Pairs of rods drive a robot's wrist, and the two rods of a pair bind unless each matches the measured length of its own arm. This part sits between a rod's eye and its bearing and makes up the difference.

What it must do:
- change the distance between the rod's bearings by up to 0.3 mm, longer or shorter, without steps, and then stay fixed for life;
- fit the rod's bore, 34 mm across and 7 mm deep, whose centre lies 0.3 mm to one side of the rod's centreline;
- hold a ball bearing 30 mm outside and 7 mm wide, by a light press;
- pass 2.4 kN, pull and push;
- add nothing to the rod's 7 mm thickness there.

3,200 are needed a year.

A ring bored off centre gives stepless adjustment in no extra room. Its bore is 0.3 mm off its outside, so as the ring turns in the rod, the bearing's centre moves round a circle of 0.3 mm radius. In the middle position it lies on the rod's centreline, and a quarter turn either way lengthens or shortens the rod by the full 0.3 mm.

The outside is 33.96 mm, which leaves 0.04 mm for adhesive: the ring is turned until the rod fits a gauge, and bonded there. The bore is 0.012 mm under the bearing's 30 mm, with a lead-in for pressing.

The wall runs from 1.7 to 2.3 mm. That is enough, as 2.4 kN spread over 30 × 7 mm is only 11 MPa. Free-cutting steel suits 3,200 a year: each is turned from bar and then bored off centre on the mill.

CAD program (build123d, mm):

```python
"""Link eccentric. Sets a rod's length, 0.3 each way: it is turned until the rod drops on a gauge at its own arm's measured centres, and bonded there."""

from typing import NamedTuple
from build123d import *

LEAD_IN = 0.5
SLIP = 0.04
TIGHT = 0.012


class Bore(NamedTuple):
    """A flat-bottomed round room, sunk from a plane that looks out of the piece. A fit has a lead-in. rough: the hole that is there before."""
    plane: Plane
    d: float
    depth: float
    fit: bool = True
    rough: float = 0

    def then(self, d, depth, fit=False):
        """The narrower bore that goes on from this one's floor."""
        return Bore(self.plane.offset(-self.depth), d, depth, fit, self.rough)


class Round(NamedTuple):
    """A turned shape along z. outside and bore read z, d, z, d, ..., z; a groove is (d, from, to)."""
    outside: tuple
    bore: tuple = ()
    grooves: tuple = ()

    def corners(self, inside=False):
        """(r, z) along the outside or the bore, with a lead-in on every edge that stands out."""
        row, out, points = (self.bore, -1, []) if inside else (self.outside, 1, [])
        if not row:
            return [(0, self.outside[0]), (0, self.outside[-1])]
        zs, rs = row[::2], [d / 2 for d in row[1::2]]
        thin = self.bore and min(self.outside[1] - self.bore[1], self.outside[-2] - self.bore[-2]) < 5
        c = 0.3 if thin else LEAD_IN
        for k, r in enumerate(rs):
            for z, way, other in ((zs[k], 1, k - 1), (zs[k + 1], -1, k + 1)):
                proud = r > 0 and (not 0 <= other < len(rs) or out * (r - rs[other]) > 1.5 * c)
                points += [(r - out * c, z), (r, z + way * c)][::way] if proud and zs[k + 1] - zs[k] > 3 * c else [(r, z)]
        return points


def spun(points):
    """The solid of revolution of an (r, z) outline."""
    with BuildPart() as solid:
        with BuildSketch(Plane.XZ):
            Polygon(*points, align=None)
        revolve(axis=Axis.Z)
    return solid.part


def turned(shape):
    with BuildPart() as solid:
        add(spun(shape.corners() + shape.corners(inside=True)[::-1]))
        for d, z0, z1 in shape.grooves:
            add(tube(d + 4, d, z0, z1), mode=Mode.SUBTRACT)
    return solid.part


def tube(d, bore, z0, z1):
    return spun([(bore / 2, z0), (d / 2, z0), (d / 2, z1), (bore / 2, z1)])


def cut(*rooms):
    add(list(rooms), mode=Mode.SUBTRACT)


def bore(*groups):
    """Sinks named bores into the part that is being built."""
    for plane, d, depth, fit, _ in (each for group in groups for each in group.values()):
        mouth = [(d / 2, -LEAD_IN), (d / 2 + LEAD_IN, 0)] if fit else [(d / 2, 0)]
        cut(plane.location * spun([(0, -depth), (d / 2, -depth), *mouth, (0, 0)]))


LINK_T = 7
EYE_BEARING = 30
ECCENTRIC_D = 34
ECCENTRICITY = 0.3
ECCENTRIC = Round((0, ECCENTRIC_D - SLIP, LINK_T))
ECCENTRIC_BORE = {"bearing seat": Bore(Plane((0, -ECCENTRICITY, LINK_T)), EYE_BEARING - TIGHT, LINK_T, rough=28)}
CELL = Rot(0, 0, 90)  # this and way() serve to place parts in the whole robot; the ring's shape doesn't use them


def way(frame, x=0, y=0, z=1):
    return [round(v, 6) for v in (CELL * frame * Pos(x, y, z)).position - (CELL * frame).position]


with BuildPart() as bush:
    add(turned(ECCENTRIC))
    bore(ECCENTRIC_BORE)

result = bush.part
```
